Each rear leg of a spray drone's landing gear is a powder-coated 22 mm tube, 1.5 mm thick, that this mount holds under the tail. Along the leg's axis from the tray's underside, which lies 7.5° off square to it and leans toward the outboard side, the tube ends at 11 mm and has a sideways 4.5 mm hole for an M4 bolt at 36 mm; four M4 screws come down through the tray and a metal bracket, reaching 6 mm below the tray, on a 19 mm radius at ±45° and ±120° from outboard. A landing pushes 220 N straight up at the foot, up to 70 mm aft and 54 mm outboard of the point where the leg's axis meets the tray; the same piece serves left and right, 4,000 a year, in mud and wash water.

At the tray, 220 N makes 15 N m fore and aft and 12 N m sideways. The screws stand about 30 mm apart fore and aft and 23 mm across, so the most loaded one sees about 0.5 kN.

A socket with a flange does the job. The flange is 48 mm across and 6 mm thick, the full reach of the screws, and is cut at the 7.5 degree slant so that the leg's splay needs no wedge. The socket is 52 mm long and holds 41 mm of tube, which takes the bending; the cross bolt only keeps the tube in.

Die casting in A380 suits the slanted flange and the volume. The outside has draft. The bore is cast under size and machined to 22.4 mm, which leaves room for the leg's powder coat. Above it an 18 mm throat leaves a shoulder on which the tube's end bears. The screw holes are tapped M4, so no nuts are needed below.

The part in build123d (millimetres):

```python
"""Rear leg mount."""

import math
from build123d import *

def sin(degrees):
    return math.sin(math.radians(degrees))


def cos(degrees):
    return math.cos(math.radians(degrees))


def tan(degrees):
    return math.tan(math.radians(degrees))


SIDES = LEFT, RIGHT = -1, 1
ENDS = FRONT, REAR = -1, 1
DOWN = (Align.CENTER, Align.CENTER, Align.MAX)
DRAFT = 1
GATE_LAND = 1  # a flat on which the gate is trimmed
CLEARANCE = {3: 3.4, 4: 4.5, 5: 5.5}
SLOPE = 11
FRAME_Z = 401
FRAME = Plane((0, 0, FRAME_Z), x_dir=(cos(SLOPE), 0, sin(SLOPE)), z_dir=(-sin(SLOPE), 0, cos(SLOPE)))
CORNER_H = 56
SKID_D = 22
TRACK, SPLAY, RAKE = 314, 8, 20
SKID_CORNERS = [(-312, 76), (-272, 0), (-140, 0), (-49, 91), (110, 91), (201, 0), (387, 0)]
MOUNT_D, MOUNT_L, MOUNT_FLANGE_D, MOUNT_FLANGE_T = 27, 52, 48, 6
MOUNT_FLOOR, MOUNT_PLAY, MOUNT_BOLT_AT, MOUNT_THROAT = 11, 0.4, 36, 18  # the play takes a powder-coated tube
MOUNT_SCREWS, MOUNT_SCREW_R = {FRONT: (0, 142, -142), REAR: (45, 120, -120, -45)}, 19
TRAY_WALL = 3
RIM = CORNER_H / 2
RAMP_FROM = (220, 385)  # the rear legs stand on this ramp


def facet(point, bearing, elevation):
    return Plane(point, z_dir=(cos(elevation) * cos(bearing), cos(elevation) * sin(bearing), sin(elevation)))


def tapered(x, y, z0, z1, d, draft=DRAFT):
    """An upright pin of diameter d at z0 that widens by its draft toward z1."""
    return Solid.make_cone(d / 2, d / 2 + abs(z1 - z0) * tan(draft), abs(z1 - z0), Plane((x, y, z0), z_dir=(0, 0, z1 - z0)))


def facing(point, way):
    """A place whose z axis points along way."""
    return Plane(point, z_dir=way).location


def spot(place, x=0, y=0, z=0):
    return (place * Pos(x, y, z)).position


def heading(place, x=0, y=0, z=0):
    return spot(place, x, y, z) - place.position


def skid_place(side):
    return Location((0, side * TRACK / 2, SKID_D / 2), (side * SPLAY, 0, 0))


def leg_axis(end, side):
    x, z = SKID_CORNERS[0 if end == FRONT else -1]
    return Axis(spot(skid_place(side), x, 0, z), heading(skid_place(side), -end * sin(RAKE), 0, cos(RAKE)))


LEG_SEATS = {FRONT: FRAME.offset(-RIM - TRAY_WALL), REAR: facet((RAMP_FROM[0], 0, RAMP_FROM[1]), 180, 90 - RAKE)}


def mount_seat(end):
    """The face of a leg mount that lies on the tray, in the mount's own frame."""
    return Rot(0, leg_axis(end, RIGHT).direction.get_angle(LEG_SEATS[end].z_dir), 0)


def flange_holes(end):
    stretch = 1 / heading(mount_seat(end), z=1).Z
    return [mount_seat(end) * Pos(MOUNT_SCREW_R * cos(angle) * stretch, MOUNT_SCREW_R * sin(angle)) for angle in MOUNT_SCREWS[end]]


MOUNT_BOLT_WAY = {FRONT: (0, 1, 0), REAR: (1, 0, 0)}


def leg_mount_casting(end):
    seat = Plane(mount_seat(end))
    with BuildPart() as part:
        add(tapered(0, 0, -MOUNT_L / 2, MOUNT_L / 2, MOUNT_FLANGE_D - 2, 2 * DRAFT))
        split(bisect_by=seat.offset(-MOUNT_FLANGE_T), keep=Keep.TOP)
        add(tapered(0, 0, -MOUNT_L, MOUNT_L / 4, MOUNT_D))
        split(bisect_by=seat, keep=Keep.BOTTOM)
        underside = part.faces().filter_by(seat).sort_by(Axis.Z)[0]
        fillet(underside.inner_wires()[0].edges(), 1.5)
        split(bisect_by=Plane((0, MOUNT_FLANGE_D / 2 - GATE_LAND, 0), z_dir=seat.y_dir - seat.z_dir * tan(DRAFT)), keep=Keep.BOTTOM)
        add(tapered(0, 0, -MOUNT_FLOOR, -MOUNT_L, SKID_D - 2), mode=Mode.SUBTRACT)
        add(tapered(0, 0, -MOUNT_FLOOR, MOUNT_L / 2, MOUNT_THROAT, 3 * DRAFT), mode=Mode.SUBTRACT)
    return part.part


end = REAR

with BuildPart() as part:
    add(leg_mount_casting(end))
    with Locations((0, 0, -MOUNT_FLOOR)):
        Cylinder((SKID_D + MOUNT_PLAY) / 2, MOUNT_L, align=DOWN, mode=Mode.SUBTRACT)
    with Locations(facing((0, 0, -MOUNT_BOLT_AT), MOUNT_BOLT_WAY[end])):
        Cylinder(CLEARANCE[4] / 2, 2 * MOUNT_D, mode=Mode.SUBTRACT)
    with Locations(*flange_holes(end)):
        Cylinder(4 / 2, 2 * MOUNT_FLANGE_T + 2, mode=Mode.SUBTRACT)

result = part.part
```
